This piece turns the rotation of a crank into a straight pull on the rear half of a crawling toy, 20 mm each way at 61 strokes a minute, with up to 30 N. Take the crank axis and the top of its 28.4 mm disc as datum, x to the rear. The pin is 4 mm thick, tapers outward by 0.6° a side going up, and sits 10 or 5 mm off the axis. Guide walls stand 36.4 mm apart from x = −20 to 26; a rest lies level with the disc at x = 23.5, and two clips at x = 18.5 reach in to 15.3 mm from the centre line with their undersides at 4.7 mm. The driven peg, 4 mm thick, is at x = 59.7 with the crank fully back, and leans up to 15.5° in the plane of travel. Its crossbar reaches 5 mm ahead of it and rises to 2 mm. Indoor use, 100,000 a year.

The slider has to be flat, straight-running and cheap, so it is an ABS tray, open downward, 4 mm high with a 1.5 mm top. At 36 mm wide it runs between the walls with 0.4 mm of play, and lies on the disc with 4.7 − 4 = 0.7 mm under the clips.

The cross slot is 4.25 mm wide and drafted to match the pin, so they meet over the full height. It is 33.2 mm long; the crank needs 24. Its ends leave about 1.4 mm of solid rim. With the pin 10 mm off centre one end carries 24 N: 24 / (1.4 × 4) = 4 MPa.

A tongue 19 mm wide reaches back to the peg. Its hole is 5.2 mm long and 4.5 mm wide: a 4 mm peg leaning 15.5° through 1.5 mm of plate takes up 4.6 mm. Round the hole the tongue's rim is cut away to the top plate, which clears the crossbar.

The part in build123d (millimetres):

```python
"""Slider. A tray, open downward; x and y from the middle of the cross slot, which is 10 mm behind the crank axis with the crank fully back.
z is from the floor under the toy: the disc's top is at 34.2, and the tray is drawn 0.2 above it."""

import math
from build123d import *

WALL = 1.5
RIB = 1.2
RIB_DRAFT = 0.6
PLAY = 0.25  # running fits, on the diameter
CRANK = (67.5, 0)
DISC_TOP = 34.2
LONG_THROW = 10
SLIDER_Z, SLIDER_H, SLIDER_W = DISC_TOP + 0.2, 4, 36
SLIDER_NOSE, SLIDER_SHOULDER, TONGUE_W, TONGUE_END = 24, 34, 19, 4.6  # nose and shoulder: from the cross slot
YOKE_L, EYE_L = 33.2, 5.2  # cross slot and tongue hole
SLIDER_TOP = SLIDER_Z + SLIDER_H
PEG_SHOULDER = 4
LINK_L = 74
REAR_BAR_AT = 22
REAR_BAR_SLANT = 15
FRONT_PIVOT, REAR_PIVOT_Z, FRONT_ANGLE = Vector(51, 0, 23), 12.3, 45.8


def sin(degrees):
    return math.sin(math.radians(degrees))


def cos(degrees):
    return math.cos(math.radians(degrees))


front_frame = Plane(FRONT_PIVOT, (cos(FRONT_ANGLE), 0, sin(FRONT_ANGLE)), (-sin(FRONT_ANGLE), 0, cos(FRONT_ANGLE)))
APEX = FRONT_PIVOT + front_frame.x_dir * LINK_L
REAR_ANGLE = math.degrees(math.asin((APEX.Z - REAR_PIVOT_Z) / LINK_L))
REAR_PIVOT = Vector(APEX.X + LINK_L * cos(REAR_ANGLE), 0, REAR_PIVOT_Z)
rear_frame = Plane(REAR_PIVOT, (-cos(REAR_ANGLE), 0, sin(REAR_ANGLE)), (sin(REAR_ANGLE), 0, cos(REAR_ANGLE)))
BAR_TILT = 90 - REAR_ANGLE - REAR_BAR_SLANT
bar_frame = Plane(REAR_PIVOT + rear_frame.x_dir * REAR_BAR_AT, (cos(BAR_TILT), 0, sin(BAR_TILT)), (-sin(BAR_TILT), 0, cos(BAR_TILT)))
TONGUE_EYE = bar_frame.origin + bar_frame.z_dir * ((SLIDER_TOP - WALL / 2 - bar_frame.origin.Z) / cos(BAR_TILT))
YOKE_X = CRANK[0] + LONG_THROW
TONGUE_L = TONGUE_EYE.X - YOKE_X


def drafted(sketch, root, tip, angle=RIB_DRAFT, mode=Mode.ADD):
    """Extrudes a sketch from the height root to the height tip; it narrows toward the tip."""
    prisms = [Solid.extrude(face, (0, 0, tip - root)) for face in sketch.faces()]
    neutral = Plane((0, 0, 0), z_dir=(0, 0, tip - root))
    solids = [Pos(0, 0, root) * p.draft(p.faces() - p.faces().filter_by(Plane.XY), neutral, angle) for p in prisms]
    return add(solids, mode=mode)


def tongue_relief():
    """The tongue's rim is cut back where the rear crossbar rises under it."""
    with BuildPart() as relief:
        with BuildSketch(Plane.XZ):
            with Locations((TONGUE_L, SLIDER_Z)):
                Polygon((-10, 0), (TONGUE_END + 1, 0), (TONGUE_END + 1, SLIDER_H - WALL), (-6, SLIDER_H - WALL), align=None)
        extrude(amount=TONGUE_W / 2 + 1, both=True)
    return relief.part


half = [(-SLIDER_NOSE, SLIDER_W / 2), (SLIDER_SHOULDER, SLIDER_W / 2), (SLIDER_SHOULDER, TONGUE_W / 2), (TONGUE_L + TONGUE_END, TONGUE_W / 2)]
with BuildPart() as slider:
    with BuildSketch(mode=Mode.PRIVATE) as plan:
        Polygon(*[(x, -y) for x, y in half], *reversed(half), align=None)
        fillet(plan.vertices().group_by(Axis.X)[-1], 5)
        fillet(plan.vertices().filter_by_position(Axis.X, -SLIDER_NOSE - 1, SLIDER_SHOULDER + 1), 1.8)
    drafted(plan.sketch, SLIDER_Z, SLIDER_TOP)
    fillet(slider.edges().group_by(Axis.Z)[-1], 0.5)
    with BuildSketch(mode=Mode.PRIVATE) as pockets:
        add(plan.sketch)
        offset(amount=-RIB)
        Rectangle(PEG_SHOULDER + PLAY + 2 * RIB, SLIDER_W, mode=Mode.SUBTRACT)
    drafted(pockets.sketch, SLIDER_Z, SLIDER_TOP - WALL, mode=Mode.SUBTRACT)
    with BuildSketch(mode=Mode.PRIVATE) as yoke:
        SlotOverall(YOKE_L, PEG_SHOULDER + PLAY, rotation=90)
    drafted(yoke.sketch, SLIDER_Z, SLIDER_TOP, -RIB_DRAFT, Mode.SUBTRACT)
    with BuildSketch(Plane.XY.offset(SLIDER_TOP)):
        with Locations((TONGUE_L, 0)):
            SlotOverall(EYE_L, PEG_SHOULDER + 2 * PLAY)
    extrude(amount=-WALL, mode=Mode.SUBTRACT)
    add(tongue_relief(), mode=Mode.SUBTRACT)

result = slider.part
```
